The plastic front skin of a robot, about 1 kg, has to be fixed to a deck inside it, with no screw visible from outside. Please design the piece that joins the two at this level; others hold the skin above and below.

Datum: the robot's middle, at the deck's top face. The skin is 3 mm ABS. Its inside is an arc of about 300 mm radius, centred 27 mm behind the datum, and leans back about 6 degrees going up. The 3 mm aluminium deck has slots for M4 screws, driven from below, 90 mm to each side and 222 mm ahead.

The skin comes off for repair and must go back many times. It takes knocks from chairs. Indoor use, 200 a year.

The piece must follow a curved, leaning skin and also give a flat seat on the deck. At 200 a year I sinter it in PA12, which needs no tool for that shape.

It is a curved strip 12 mm high, about 11 mm thick at the deck and 9.5 mm at the top, reaching 130 mm to each side. Its outer face follows the skin with 0.2 mm for elastic glue, which spreads a knock over some 270 mm of length. Two lugs, 18 mm wide, reach back over the deck's slots. Each has a 5 mm hole, 10 mm deep, for a heat-set brass M4 insert, because threads in plain nylon would wear with repeated removal. The holes stop 2 mm short of the top.

The part in FreeCAD (millimetres):

```python
"""Front deck rib. The origin lies on the floor under the robot's middle, 483 mm below the deck's top face; ahead is -y."""

import math
import FreeCAD as App
import Part
from FreeCAD import Vector

WALL = 3  # formed ABS
BOND = 0.2  # elastic glue line
FLARE = 0.15  # slope of a forming tool beyond the trim line
FRONT = [(70, -299, 192, -220), (140, -297, 191, -220), (250, -291, 186, -220), (350, -286, 183, -220), (450, -279, 179, -219), (550, -268, 169, -219), (620, -258, 156, -219), (690, -247, 134, -219), (760, -238, 115, -219), (850, -233, 109, -218), (900, -229, 108, -213), (950, -221, 109, -205), (989, -214, 114, -197)]
CHEST_R = 58
CHEST_TURN = (10, 83)
RIB_H = 12
RIB_W = 14
LUG_W = 18
CHASSIS_Z = 112
CHASSIS_T = 5
CHASSIS_TOP = CHASSIS_Z + CHASSIS_T
PILLAR_L = 180
DECK_T = 3
MIDDLE_Z = CHASSIS_TOP + PILLAR_L
TOP_Z = MIDDLE_Z + DECK_T + PILLAR_L
FOOT_Z = TOP_Z + DECK_T
FRONT_DECK = (90, -222)
INSERT_L = {3: 5, 4: 8, 5: 8}


def eased(table, z):
    """The row of a table at height z, on curves that pass through its rows and never overshoot them."""
    k = min(max(sum(r[0] <= z for r in table) - 1, 0), len(table) - 2)
    rate = lambda j, i: (table[j + 1][i] - table[j][i]) / (table[j + 1][0] - table[j][0])

    def slope(j, i):
        p, q = rate(max(j - 1, 0), i), rate(min(j, len(table) - 2), i)
        return 2 * p * q / (p + q) if p * q > 0 else 0

    h = table[k + 1][0] - table[k][0]
    t = (z - table[k][0]) / h
    return [(1 + 2 * t) * (1 - t) ** 2 * table[k][i] + t * (1 - t) ** 2 * h * slope(k, i) + t * t * (3 - 2 * t) * table[k + 1][i] + t * t * (t - 1) * h * slope(k + 1, i) for i in range(1, len(table[0]))]


def spaced(a, b, count):
    return [a + (b - a) * k / (count - 1) for k in range(count)]


def both(*points):
    """Each point and its mirror image."""
    return [(side * x, *rest) for side in (1, -1) for x, *rest in points]


def longer(a, m, b, extra):
    """Start, middle and end of the level arc through a, m and b, carried on at both ends."""
    arc = Part.ArcOfCircle(a, m, b)
    angle = math.copysign(math.degrees(extra / arc.Radius), (a - m).cross(m - b).z)
    centre = arc.Center
    turn = App.Rotation(Vector(0, 0, 1), angle)
    return centre + turn.inverted().multVec(a - centre), m, centre + turn.multVec(b - centre)


def bulge(arcs, inset, inward, depth):
    """A solid lofted through level arcs, moved in by inset square to its skin, and closed by drafted sides and a flat back at depth along inward."""
    wires = []
    for k, row in enumerate(arcs):
        centre = Part.ArcOfCircle(*row).Center
        radial = [(p - centre).normalize() for p in row]
        rise = [b - a for a, b in zip(arcs[max(k - 1, 0)], arcs[min(k + 1, len(arcs) - 1)])]
        lean = [math.atan2(-d.dot(r), d.z) for d, r in zip(rise, radial)]
        drop = inset * math.sin(lean[1])
        a, m, b = [p - r * ((inset - drop * math.sin(t)) / math.cos(t)) - Vector(0, 0, drop) for p, r, t in zip(row, radial, lean)]
        c, d = [p + (inward + (p - q).normalize() * FLARE) * (depth - p.dot(inward)) for p, q in ((b, a), (a, b))]
        wires.append(Part.Wire([Part.ArcOfCircle(a, m, b).toShape(), Part.makeLine(b, c), Part.makeLine(c, d), Part.makeLine(d, a)]))
    return Part.makeLoft(wires, True, False, False, 8)


def shell_arc(table, z, recede=0.0):
    middle, x, y = eased(table, min(z, table[-1][0]))
    row = longer(Vector(-x, y, z), Vector(0, middle, z), Vector(x, y, z), 45)
    centre = Part.ArcOfCircle(*row).Center
    return [p + (centre - p).normalize() * recede for p in row]


def front_body(inset=0.0):
    top, (start, end) = FRONT[-1][0], map(math.radians, CHEST_TURN)
    upright = [shell_arc(FRONT, z) for z in (*spaced(FRONT[0][0], top - 70, 26), top - 45, top - 25, top - 10)]
    turned = [shell_arc(FRONT, top + CHEST_R * (math.sin(t) - math.sin(start)), CHEST_R * (math.cos(start) - math.cos(t))) for t in spaced(start, end, 11)]
    return bulge(upright + turned, inset, Vector(0, 1, 0), -60)


def lug(x, y, z):
    """A lug with a round end about x, y that runs ahead into the rib."""
    r = LUG_W / 2
    a, b = Vector(x - r, y - 40, z), Vector(x - r, y, z)
    c, d = Vector(x + r, y, z), Vector(x + r, y - 40, z)
    outline = Part.Wire([
        Part.makeLine(a, b),
        Part.ArcOfCircle(b, Vector(x, y + r, z), c).toShape(),
        Part.makeLine(c, d),
        Part.makeLine(d, a),
    ])
    return Part.Face(outline).extrude(Vector(0, 0, RIB_H))


def insert_holes(places, z, thread):
    """Flat-bottomed holes up from height z."""
    return [Part.makeCylinder((thread + 1) / 2, INSERT_L[thread] + 2, Vector(x, y, z)) for x, y in places]


row = shell_arc(FRONT, FOOT_Z)
z = FOOT_Z
span = Part.makeBox(260, 250, 1800, Vector(-130, -400, -400))
screws = both(FRONT_DECK)

arc = Part.ArcOfCircle(*row)
part = Part.makeCylinder(arc.Radius + 20, RIB_H, arc.Center)
part = part.cut(Part.makeCylinder(arc.Radius - RIB_W, RIB_H, arc.Center))
part = part.multiFuse([lug(x, y, z) for x, y in screws]).removeSplitter()
part = part.common(span)
part = part.common(front_body(WALL + BOND))
for hole in insert_holes(screws, z, 4):
    part = part.cut(hole)

result = part
Part.show(result)
```
